The front of a fibre wall box folds down and then serves as a sloping shelf. Datum: the plane where the door's inner face lands; x from the middle, z up from the sides' lower edges.

- Box: sides' outer faces x ±137, front edges 1 behind the datum, lower corners rounded by 8. The panel's lip, z 324 to 333, is the landing.
- Hinges: pivots 12 behind the datum, z 8. M4 clinch studs at x ±124.5, z 24 and 38; brackets reach z 44. Opens 112 degrees.
- Latch: standard 19 x 16 double-D barrel at x -38, z 310, flats level.
- Cassette: rests on an M5 clinch peg through its centre. It reaches 100 below that and 107 above, and is 225 wide.

Overall width 310 at most. Open, it takes 30 N at its middle. Indoors, 2,000 a year.

As a shelf the door needs more stiffness than a cover, so I use 2 mm DC01 with a flange down each side. The flanges are 14.5 deep and lap outside the box with 1 mm of play a side. That hides the joint and leaves room for paint. Overall width is 280.

The lower edge matters most. Open, the door's heel swings back under the sides. Started at z 2.5, it clears them by about 1 mm, and by 0.8 where its bends curve in over the sides' outer faces; started at z 0, the bends would foul the sides by 0.1 and touch before the stops do.

The top runs to z 337 and covers the panel's lip. The flanges end at z 324, level with the panel.

The peg's hole is at z 148, so the cassette's lower edge lies at 48, just past the brackets. The latch hole has 0.2 mm of play for the coat.

The sheet is laser-cut, bent with open corners and powder-coated, with the studs' threads masked.

CAD program (CadQuery, mm):

```python
"""Door. Upright, as when shut. Origin: middle of the outer face, level with the sides' lower edges."""

import cadquery as cq

WIDTH = 280
T, THICK = 1.5, 2  # sheet of the box, and of the door; every inside radius is one thickness
RELIEF = 1  # corner reliefs reach this far past the bends
DOOR_PLAY = 1
HALF = WIDTH / 2 - THICK - DOOR_PLAY  # outside of a side
LINE_H = 324  # underside of the panel, where the flanges end
DOOR_H, DOOR_SIDE, DOOR_CORNER, SMALL_CORNER = 337, 14.5, 5, 2
DOOR_LOW = 2.5  # its lower edge swings back clear under the sides, so that only the stops bear
PEG_Z = 148  # the peg holds a cassette on the sloping door while its fibres are spliced
PIVOT_Z = 8
HINGE_STUD_IN = 10
HINGE_STUDS = (16, 30)
WASHER_T = 1
HINGE_X = HALF - T - WASHER_T
DOOR_STUDS = [(s * (HINGE_X - HINGE_STUD_IN), PIVOT_Z + z) for s in (-1, 1) for z in HINGE_STUDS]
LATCH_X, LATCH_Z = -38, 310
LATCH_D = 19
LATCH_FLAT = 16

bend, side_l = 2 * THICK, LINE_H - DOOR_LOW

# the sheet with its two bent sides
inside = (
    cq.Workplane("XY", origin=(0, THICK, DOOR_LOW))
    .box(WIDTH - 2 * THICK, DOOR_SIDE, side_l, centered=(True, False, False))
    .edges("|Z and <Y")
    .fillet(THICK)
)
door = (
    cq.Workplane("XY", origin=(0, 0, DOOR_LOW))
    .box(WIDTH, DOOR_SIDE, side_l, centered=(True, False, False))
    .edges("|Z and <Y")
    .fillet(bend)
    .cut(inside)
    .edges("|X and >Y")
    .fillet(DOOR_CORNER)
)

# the front reaches up past the sides
front = (
    cq.Workplane("XY", origin=(0, 0, DOOR_LOW))
    .box(WIDTH - 2 * (bend + RELIEF), THICK, DOOR_H - DOOR_LOW, centered=(True, False, False))
    .edges("|Y and >Z")
    .fillet(SMALL_CORNER)
)
door = door.union(front)

studs = cq.Workplane("XZ").pushPoints(DOOR_STUDS).circle(2).extrude(-THICK)  # for self-clinching studs
peg = cq.Workplane("XZ").moveTo(0, PEG_Z).circle(2.5).extrude(-THICK)
latch = (
    cq.Workplane("XZ")
    .moveTo(LATCH_X, LATCH_Z)
    .circle(LATCH_D / 2 + 0.1)
    .extrude(-THICK)
    .intersect(
        cq.Workplane("XZ").moveTo(LATCH_X, LATCH_Z).rect(2 * LATCH_D, LATCH_FLAT + 0.2).extrude(-THICK)
    )
)

result = door.cut(studs).cut(peg).cut(latch)
```
